- Hull of a tracked pool cleaning robot: carries all units, and is the pump's suction room.
- Datum, mm: x rearward, y right, z above pool floor.
- Front axle stubs, 18, flat 8 off axis: x -149, z 69.1.
- Brush bushes, 25, flats 23 apart, |y| 158-169: x -160 and 184.5, z 38.5. Brush radius 42; tracks pull the rear bushes forward.
- Left drive snout, 27.8: x -128.1, z 94.
- Motor unit: screws (-80,±27), seat z 17.
- Basket: inlet 150x25 at x 68, seat z 52; guide ribs (68±50,±109); springs (68,±93).
- Shell screws: (-13,±106), (151,±92), z 170; (-98,±155.5), z 134.5.
- Side drains: x 0-84, z 17-72; covers at |y| 159, screws x -12 and 96, z 45. Flaps, which suction holds shut: seat |y| 126, 4 mm holes at x 14, 42, 70, z 63.
- Side panels' 8 mm pegs, shoulders at |y| 200, x/z: -66/33, -71/62, -61/89, 111/30, 124/44, 113/60.
- Skirt buttons, 4: (68±38; 0,±48,±96), (68±20,±116).
- Lifted full: 170 N through the shell screws.
- Sun, chlorine. 40,000 yearly.

One piece holds the axle stubs, the bushes and the motor unit, so their positions come from one mould. ASA stands sun and pool water. Two side slides and a rear slide form the axle seats, peg sockets and outer ribs.

The wall is 3 mm. Hoods of 43 mm radius in front and 44 mm behind clear the 42 mm brushes and keep the hull closed above them. Side cheeks carry the stubs and bushes; thickened collars give each bush 11 mm of seat.

The rear seats are forks that open rearward. The bushes slide in from behind, a low bump on each jaw keeps them there for fitting, and the tracks' pull then holds them.

The four shell towers reach z 170 and are hollow from below, which avoids thick sections. The inlet's throat rises to z 52 as the basket's seat. Winged channels catch the basket's guide ribs. Upright ribs outside grow toward the rim, each pointing the way its slide is drawn.

The part in CadQuery (millimetres):

```python
"""Chassis tub."""

import math
import cadquery as cq

SIDES = (-1, 1)
wall = 2.5
draft = 1.0
fine_draft = 0.6
pilot, clearance, boss_d = 3.4, 4.6, 8.4  # for 4.2 thread-forming screws
band = 3.0
tread_h = 3.0
front_r, rear_r = 64.6, 34.0  # to the middle of the band
front_x, wheelbase = -149.0, 333.5
rear_x = front_x + wheelbase
front_z, rear_z = (r + band / 2 + tread_h for r in (front_r, rear_r))
wheel_in = 172.0
axle_d = 18.0
axle_flat = 8.0
module = 2.5
pinion_teeth = 12
ring_teeth = 38
gear_centres = module * (ring_teeth - pinion_teeth) / 2
drive_angle, roller_angle = 50.0, 250.3
drive_x, drive_z = front_x + gear_centres * math.cos(math.radians(drive_angle)), front_z + gear_centres * math.sin(math.radians(drive_angle))
roller_x, roller_z = front_x + gear_centres * math.cos(math.radians(roller_angle)), front_z + gear_centres * math.sin(math.radians(roller_angle))
bush_d = 25.0
bush_af = 23.0
panel_pegs = [(86, -28), (78, 0), (86, 28), (262, -15), (274, 0), (262, 15)]  # along and across the line of the axles
peg_d = 8.0
socket_end = 200.0
tub_wall, floor_z, ledge_z = 3.0, 14.0, 80.0
tub_rows = [(floor_z, -171, 166, 146, 35, 52), (ledge_z, -172, 167, 147, 35, 52), (200, -174, 184, 148.5, 35, 68)]
floor_top = floor_z + tub_wall
cheek_in, cheek_out, collar_end = 158.0, 161.0, 169.0
front_hood, rear_hood, ledge_end, fork_r = 43.0, 44.0, 160.0, 27.0
rib_pitch, first_rib, rib_t = 7.0, -12.0, 2.4
intake_x, intake_l, intake_w, throat_top = 68.0, 150.0, 25.0, 52.0
drain_x, drain_l, drain_in, drain_top, plate_seat, plate_screws = 42.0, 84.0, 126.0, 72.0, 159.0, 54.0
drain_z, drain_pegs, flap_peg_z = 45.0, (-28, 0, 28), 63.0
skirt_dx, skirt_y, skirt_long, skirt_short = 38.0, 116.0, 224.0, 64.0
towers, tower_z = [(x, s * y) for x, y in ((-13, 106), (151, 92)) for s in SIDES], 170.0
rim_x, rim_y, rim_head_z, rim_seat_z = -98.0, 155.5, 129.5, 134.5  # a screw each side holds the shell's nose, with handle and cable, to the tub's rim
spring_y, spring_d, spring_wire = 93.0, 13.0, 0.8
shell_rows = [(92, -206, 222, 169.5, 5.4), (120, -197, 216, 166, 5.4), (185, -175, 201, 154, 5.2), (250, -152, 180.5, 136.5, 5.0), (296, -136, 164, 122, 4.8)]
hem_x, hem_z, hem_front, hem_rear = -28.0, 115.5, 9.5, 15.0  # the lower edge's lowest point, and its slopes
seat_gap = 0.15
pump_x = -80.0
foot_y = 27.0
snout_d = 27.8
guide_x = 50.0
guide_y = 109.0
channel_top = 62.0
funnel_top = 76.0
funnel_w = 15.0


def tan(degrees):
    return math.tan(math.radians(degrees))


def lean(height):
    return height * tan(fine_draft)


def polar(r, degrees):
    return cq.Vector(r * math.cos(math.radians(degrees)), r * math.sin(math.radians(degrees)))


def level(z):
    """A level plane that looks up."""
    return cq.Location((0, 0, z))


def left(y):
    """An upright plane so far out on the left side, looking outward: its x and y are the robot's x and z."""
    return cq.Location((0, -y, 0), (1, 0, 0), 90)


def group(*features):
    """Separate features on one stack."""
    stacked = cq.Workplane()
    for feature in features:
        stacked.add(feature)
    return stacked


def both(*features):
    """Features of the left side, with their twins on the right."""
    return group(*features, *[feature.mirror("XZ") for feature in features])


def rect(x0, x1, y0, y1, r=0):
    return [(x0, y0, r), (x1, y0, r), (x1, y1, r), (x0, y1, r)]


def centred(x, y, length, width, r=0):
    return rect(x - length / 2, x + length / 2, y - width / 2, y + width / 2, r)


def outline(corners, inset=0.0):
    """A closed outline through corners (x, y, radius), counter-clockwise, set in by inset."""
    points, bends = [cq.Vector(c[0], c[1]) for c in corners], []
    for k, p in enumerate(points):
        a, b = (p - points[k - 1]).normalized(), (points[(k + 1) % len(points)] - p).normalized()
        turn = math.atan2(a.cross(b).z, a.dot(b))
        middle = cq.Vector(-a.y - b.y, a.x + b.x).normalized()
        p, r = p + middle * (inset / math.cos(turn / 2)), corners[k][2] if len(corners[k]) > 2 else 0
        r = r and max(r - math.copysign(1, turn) * inset, 0.3)
        reach = r * abs(math.tan(turn / 2))
        crown = p + middle * math.copysign(r / math.cos(turn / 2) - r, turn) if r else None
        bends.append((p - a * reach, crown, p + b * reach))
    edges = []
    for (start, crown, end), following in zip(bends, bends[1:] + bends[:1]):
        if crown is not None:
            edges.append(cq.Edge.makeThreePointArc(start, crown, end))
        edges.append(cq.Edge.makeLine(end, following[0]))
    return cq.Wire.assembleEdges(edges)


def stack(*wires):
    """A ruled loft through outlines."""
    return cq.Workplane(obj=cq.Solid.makeLoft(list(wires), True))


def extruded(plane, wire, height):
    """A straight extrusion of an outline drawn on the plane."""
    return cq.Workplane(obj=cq.Solid.extrudeLinear(wire, [], cq.Vector(0, 0, height)).moved(plane))


def slab(plane, corners, height, angle=draft, inset=0.0):
    """An extrusion from the plane that narrows by its draft angle (or widens, if that is negative)."""
    if not angle:
        return extruded(plane, outline(corners, inset), height)
    return stack(outline(corners, inset).moved(plane), outline(corners, inset + abs(height) * tan(angle)).moved(plane * level(height)))


def peg(plane, at, d, height, angle=fine_draft):
    """A round boss or hole of diameter d at the plane, narrowing by its draft angle."""
    if angle:
        solid = cq.Solid.makeCone(d / 2, d / 2 - height * tan(angle), height)
    else:
        solid = cq.Solid.makeCylinder(d / 2, height)
    return cq.Workplane(obj=solid.moved(plane * cq.Location((at[0], at[1], 0))))


def turned(profile, plane=level(0), at=(0, 0)):
    """A revolve of (radius, height) points about the plane's normal."""
    solid = cq.Workplane("XZ").polyline(profile).close().revolve(360, (0, 0, 0), (0, 1, 0)).val()
    return cq.Workplane(obj=solid.moved(plane * cq.Location((at[0], at[1], 0))))


def pilot_hole(plane, at, depth):
    """A cored pilot for a thread-forming screw, with its lead-in; its depth is negative."""
    return turned([(0, 0.1), (pilot / 2 + 0.5, 0.1), (pilot / 2 + 0.05, -0.6), (pilot / 2 + 0.05 - lean(-depth), depth), (0, depth)], plane, at)


def flatted(d, flat, both_sides=False, inset=0.0):
    """A circle with a flat so far from its centre, on top or on top and below."""
    r, flat = d / 2 - inset, flat - inset
    x = math.sqrt(r * r - flat * flat)
    path = cq.Workplane().moveTo(x, flat).lineTo(-x, flat)
    if both_sides:
        path = path.threePointArc((-r, 0), (-x, -flat)).lineTo(x, -flat).threePointArc((r, 0), (x, flat))
    else:
        path = path.threePointArc((0, -r), (x, flat))
    return path.close().val()


def oval(x0, x1, half_width, fullness):
    """A full oval in plan, from x0 to x1."""
    halves, steps = [], 24
    for side in (1, -1):
        points = []
        for k in range(steps + 1):
            way = polar(side, 180 * k / steps)
            size = (abs(way.x) ** fullness + abs(way.y) ** fullness) ** (1 / fullness)
            points.append(cq.Vector((x0 + x1) / 2 + (x1 - x0) / 2 * way.x / size, half_width * way.y / size))
        ends = [cq.Vector(0, way * side * half_width * math.pi / steps) for way in (1, -1)]
        halves.append(cq.Edge.makeSpline(points, tangents=ends, parameters=list(range(steps + 1)), scale=False))
    return cq.Wire.assembleEdges(halves)


axle_line = -math.degrees(math.atan2(front_z - rear_z, wheelbase))


def hem_at(x):
    return hem_z + abs(x - hem_x) * tan(hem_rear if x > hem_x else hem_front)


def shell_body(inset=0.0):
    """The shell's outer body, or the body so far inside it."""
    d = inset * 1.04
    return cq.Workplane(obj=cq.Solid.makeLoft([oval(x0 + d, x1 - d, w - d, n).moved(level(z)) for z, x0, x1, w, n in shell_rows]))


def tub_row(z):
    a, b = tub_rows[:2] if z < ledge_z else tub_rows[1:]
    return [u + (v - u) * (z - a[0]) / (b[0] - a[0]) for u, v in zip(a, b)]


def tub_body(inset=0.0):
    rows = [tub_row(floor_z + inset), tub_rows[1], tub_row(tub_rows[2][0] + inset)]
    return stack(*[outline([(x0, -w, r0), (x1, -w, r1), (x1, w, r1), (x0, w, r0)], inset).moved(level(z)) for z, x0, x1, w, r0, r1 in rows])


def arch(x, z, r):
    """The side view of a roller's hood, open below."""
    a, b, drop = cq.Vector(x, z) + polar(r, 2), cq.Vector(x, z) + polar(r, 178), z + 60
    return (
        cq.Workplane()
        .moveTo(a.x, a.y)
        .threePointArc((x, z + r), (b.x, b.y))
        .lineTo(b.x - drop * tan(2), b.y - drop)
        .lineTo(a.x + drop * tan(2), a.y - drop)
        .close()
        .val()
    )


hoods = [(roller_x, roller_z, front_hood), (rear_x, rear_z, rear_hood)]


def hood_bodies(more):
    return [extruded(left(200), arch(x, z, r + more), -400) for x, z, r in hoods]


def between_cheeks():
    return slab(level(-70), centred(0, 0, 640, 2 * (cheek_in + lean(150))), 170, fine_draft)


def under_rim(rise):
    """All that lies below the tub's rim, which follows the shell's lower edge."""
    side_view = lambda up: [(-260, -80), (260, -80), (260, hem_at(260) + up), (hem_x, hem_z + up, 60), (-260, hem_at(-260) + up)]
    return stack(*[outline(side_view(rise + (abs(y) - 150) * tan(1))).moved(left(y)) for y in (230, 0, -230)])


def tub_ribs():
    """Upright ribs that grow toward the rim; each points the way its slide is drawn."""
    on_side = [lambda x1, w, r, x=first_rib + rib_pitch * k: (cq.Vector(x, -w), cq.Vector(0, -1), 0) for k in range(19)]
    on_corner = [lambda x1, w, r, a=7.5 * (k + 0.5): (cq.Vector(x1 - r, r - w) + polar(r, a - 90), cq.Vector(0, -1) if a < 45 else cq.Vector(1, 0), min(a, 90 - a)) for k in range(12)]
    on_rear = [lambda x1, w, r, k=k: (cq.Vector(x1, (r - w) * (k + 0.5) / 13), cq.Vector(1, 0), 0) for k in range(13)]
    ribs = []
    for place in on_side + on_corner + on_rear:
        at = lambda z: place(*[tub_row(z)[k] for k in (2, 3, 5)])
        foot, top = at(ledge_z)[0].x, hem_at(at(165)[0].x)
        start, wires = ledge_z + (-1 if 100 < foot < ledge_end - 4 else 1.5), []
        for z, height in ((start, 2.0), ((start + top) / 2, 2.1), (top - 8, 3.2), (top + 9, 5.4)):
            root, way, slant = at(z)
            across, reach = cq.Vector(-way.y, way.x), 1 / math.cos(math.radians(slant))
            corners = [root + way * (d * reach) + across * t for d, t in ((-1.4, -rib_t / 2), (height, 0.3 - rib_t / 2), (height, rib_t / 2 - 0.3), (-1.4, rib_t / 2))]
            wires.append(cq.Wire.makePolygon(corners, close=True).moved(level(z)))
        ribs.append(cq.Workplane(obj=cq.Solid.makeLoft(wires)))
    return both(*ribs)


def along_axles(u, v):
    """A point of the side view, given along and across the line of the axles."""
    p = cq.Vector(front_x, front_z) + polar(u, axle_line) + polar(v, axle_line + 90)
    return p.x, p.y


fork = [(101, floor_z + 0.6), (rear_x + fork_r, floor_z + 0.6, 9), (rear_x + fork_r, 60, 8), (ledge_end + 8, ledge_z - 0.7, 10), (101, ledge_z - 0.7)]
drain = rect(drain_x - drain_l / 2, drain_x + drain_l / 2, floor_top, drain_top, 2)
skirt_pegs = {skirt_long: [-96, -48, 0, 48, 96], skirt_short: [-20, 20]}
skirt_places = [(skirt_long, cq.Location((intake_x + s * skirt_dx, 0, floor_z), (0, 0, 1), -s * 90)) for s in SIDES]
skirt_places += [(skirt_short, cq.Location((intake_x, s * skirt_y, floor_z), (0, 0, 1), 90 - s * 90)) for s in SIDES]


def bush_seat(x, z):
    return stack(*[flatted(bush_d, bush_af / 2, True, lean(collar_end - y)).moved(left(y) * cq.Location((x, z, 0))) for y in (collar_end + 1, cheek_in - 2)])


def tub_side_holes():
    """What the side slides pierce: the snout's collar on the left alone, and the drain's windows on both sides."""
    return group(
        peg(left(141), (drive_x, drive_z), snout_d - 0.1, 30, -fine_draft),
        both(*[slab(left(drain_in + 1), centred(drain_x + 19 * k - 28.5, 39, 15, 28, 2), -5.5) for k in range(4)]),
    )


def tub_arms():
    """The left cheek with its collars and the left fork with its ribs."""
    arms = slab(left(100), rect(100, ledge_end, floor_z + 0.2, ledge_z), cheek_out - 100, fine_draft)
    arms = arms.union(slab(left(cheek_in - 1), fork, collar_end - cheek_in + 1, fine_draft))
    hood = stack(arch(rear_x, rear_z, rear_hood + 3.5).moved(left(99)), arch(rear_x, rear_z, rear_hood + 2.7).moved(left(171)))
    arms = arms.cut(slab(left(170), rect(90, 170, floor_top + 0.3, ledge_z - 3.2), -70, fine_draft).cut(hood))
    hood = stack(arch(rear_x, rear_z, rear_hood + 0.2).moved(left(171)), arch(rear_x, rear_z, rear_hood).moved(left(159)))
    arms = arms.cut(slab(left(170), fork, cheek_out - 170, draft, 2.7).intersect(hood))
    arms = arms.union(group(
        slab(left(cheek_out - 1), rect(rear_x - 15.3, rear_x + fork_r - 1.5, rear_z - 14.3, rear_z + 14.3, 12), collar_end - cheek_out + 1),
        *[slab(left(cheek_out - 1) * cq.Location((rear_x, rear_z, 0), (0, 0, 1), a), rect(14, rear_hood + 1, -1.1, 1.1), collar_end - cheek_out + 1) for a in (140, 165, 195)],
    ))
    # The fork's slot has a low bump on each jaw, which keeps the bush until the track is on
    jaw = bush_af / 2
    slot = [(rear_x, rear_z - jaw), (rear_x + 5.4, rear_z - jaw), (rear_x + 6.4, rear_z - jaw + 0.6), (rear_x + 12, rear_z - jaw - 0.2), (rear_x + 30, rear_z - jaw - 0.2)]
    arms = arms.cut(group(
        bush_seat(rear_x, rear_z),
        slab(left(collar_end + 1), slot + [(x, 2 * rear_z - z) for x, z in slot[::-1]], -14, fine_draft, -lean(1)),
    ))
    cheek = stack(arch(roller_x, roller_z, front_hood + 3.4).moved(left(113)), arch(roller_x, roller_z, front_hood + 2.8).moved(left(cheek_out)))
    arms = arms.union(group(
        cheek.intersect(slab(left(111), [(-150, floor_z + 0.2), (-100, floor_z + 0.2), (-100, 95), (-177, 95), (-182, 24, 14)], 60, fine_draft)),
        peg(left(cheek_out - 1), (roller_x, roller_z), bush_d + 5.6, collar_end - cheek_out + 1),
        peg(left(cheek_out - 1), (front_x, front_z), axle_d + 6.4, wheel_in - cheek_out + 0.5),
    ))
    return arms.cut(group(
        bush_seat(roller_x, roller_z),
        extruded(left(cheek_in - 2) * cq.Location((front_x, front_z, 0)), flatted(axle_d, axle_flat), 20),
    ))


def tub_room(inset):
    """The inside of the tub, less the hoods and the drain boxes."""
    box = slab(level(floor_z - 1), rect(drain[0][0] - inset - 0.6, drain[1][0] + inset + 0.6, -160, inset + 0.4 - drain_in, 3), drain_top + inset - floor_z + 1, fine_draft)
    return tub_body(inset).cut(group(*hood_bodies(inset))).cut(both(box))


sockets = [along_axles(*at) for at in panel_pegs]
post = spring_d / 2 - spring_wire + 0.2  # the end coil is sprung over it
channel = [(-4.4, 3.5), (-4.4, -5), (-1.7, -5), (-1.7, 0.1), (1.7, 0.1), (1.7, -5), (4.4, -5), (4.4, 3.5)]
jaw = [(2.5, floor_top - 1), (funnel_w / 2 + 2.8, floor_top - 1), (funnel_w / 2 + 2, funnel_top), (funnel_w / 2, funnel_top), (1.95, channel_top - 0.2)]
wing = slab(left(10), jaw, -20, 0).intersect(slab(level(floor_top - 1), rect(-20, 20, -5.1, -2), funnel_top, fine_draft))
plate_bosses = [(drain_x + s * plate_screws, drain_z) for s in SIDES]

# The snout's collar on the left; cheeks, forks, panel sockets and drain frames on both sides
tub = tub_body().union(peg(left(138), (drive_x, drive_z), snout_d + 5.8, collar_end - 138))
tub = tub.union(both(
    tub_arms(),
    *[peg(left(140), at, peg_d + 5, socket_end - 140) for at in sockets],
    slab(left(140), drain, plate_seat - 140, fine_draft, -2.8),
    *[peg(left(140), at, boss_d + 0.4, plate_seat - 140) for at in plate_bosses],
))
tub = tub.cut(tub_room(tub_wall))

# Intake throat, towers, spring posts, rails for the motor unit's feet, and channels for the basket with wings that funnel its ribs in
tub = tub.union(group(
    slab(level(floor_top - 1), centred(intake_x, 0, intake_w + 5.8, intake_l + 5.8, 4), throat_top - floor_top + 1, fine_draft),
    *[turned([(0, floor_top - 1), (9.4, floor_top - 1), (7.9, tower_z - 15), (boss_d / 2, tower_z - 15), (boss_d / 2 - 0.2, tower_z), (0, tower_z)], at=at) for at in towers],
    *[turned([(3.4, -1), (post, -1), (post, 2), (post - 0.8, 8), (3.6, 8)], level(floor_top), (intake_x, s * spring_y)) for s in SIDES],
    *[slab(level(floor_top - 1), centred(pump_x + s * 5.6, 0, 2, 2 * foot_y + 12), 4) for s in SIDES],
    both(*[slab(level(floor_top - 1), [(intake_x + s * guide_x + x, guide_y + y) for x, y in channel], channel_top + 1 - floor_top, fine_draft, -0.3) for s in SIDES]),
    both(*[twin.translate((intake_x + s * guide_x, guide_y, 0)) for s in SIDES for twin in (wing, wing.mirror("YZ"))]),
))
tub = tub.cut(group(
    *[hood.intersect(between_cheeks()) for hood in hood_bodies(0)],
    slab(level(floor_z - 1), centred(intake_x, 0, intake_w + 1, intake_l + 1, 2), 42, fine_draft),
    *[peg(level(floor_z - 1), at, 13.6, tower_z - floor_z - 17) for at in towers],
    *[pilot_hole(level(tower_z), at, -14.5) for at in towers],
    tub_side_holes(),
    both(
        slab(left(plate_seat + 1), drain, drain_in - plate_seat - 1, fine_draft),
        *[pilot_hole(left(plate_seat), at, -11.5) for at in plate_bosses],
        *[turned([(0, 1), (peg_d / 2 + 0.5, 1), (peg_d / 2 + 0.5, 0), (peg_d / 2, -0.6), (peg_d / 2 - lean(51), -51.5), (0, -51.5)], left(socket_end), at) for at in sockets],
    ),
))
tub = tub.union(both(*[peg(left(drain_in - 1), (drain_x + dx, flap_peg_z), 4.1, 6) for dx in drain_pegs]))
tub = tub.cut(group(
    both(
        *[slab(level(floor_z - 1), centred(drain_x + 11 * k, -136, 7.5, 14, 1), 5, 0) for k in range(-3, 4)],
        peg(level(floor_z - 1), (pump_x, -foot_y), clearance, 5, 0),
    ),
    *[peg(place * level(-1), (u, 0), 4, 5, 0) for length, place in skirt_places for u in skirt_pegs[length]],
))

# The shell's screws draw its taper down on the rim's flange
flange = shell_body(wall + seat_gap).intersect(under_rim(7).cut(under_rim(3.5))).cut(tub_body(1.5))
tub = tub.union(group(flange, tub_ribs()))
tub = tub.intersect(under_rim(6).union(tub_body(6)))

# Level pads under and on the flange, for the two screws into the shell's nose
tub = tub.union(both(
    slab(left(146), rect(rim_x - 4.5, rim_x + 4.5, rim_head_z, rim_head_z + 2.6), rim_y + 4 - 146, fine_draft, -lean(5)),
    peg(level(rim_head_z + 2), (rim_x, -rim_y), 7.8, rim_seat_z - rim_head_z - 2),
))
tub = tub.cut(both(peg(level(rim_head_z - 1), (rim_x, -rim_y), clearance, 7, -fine_draft)))

result = tub
```
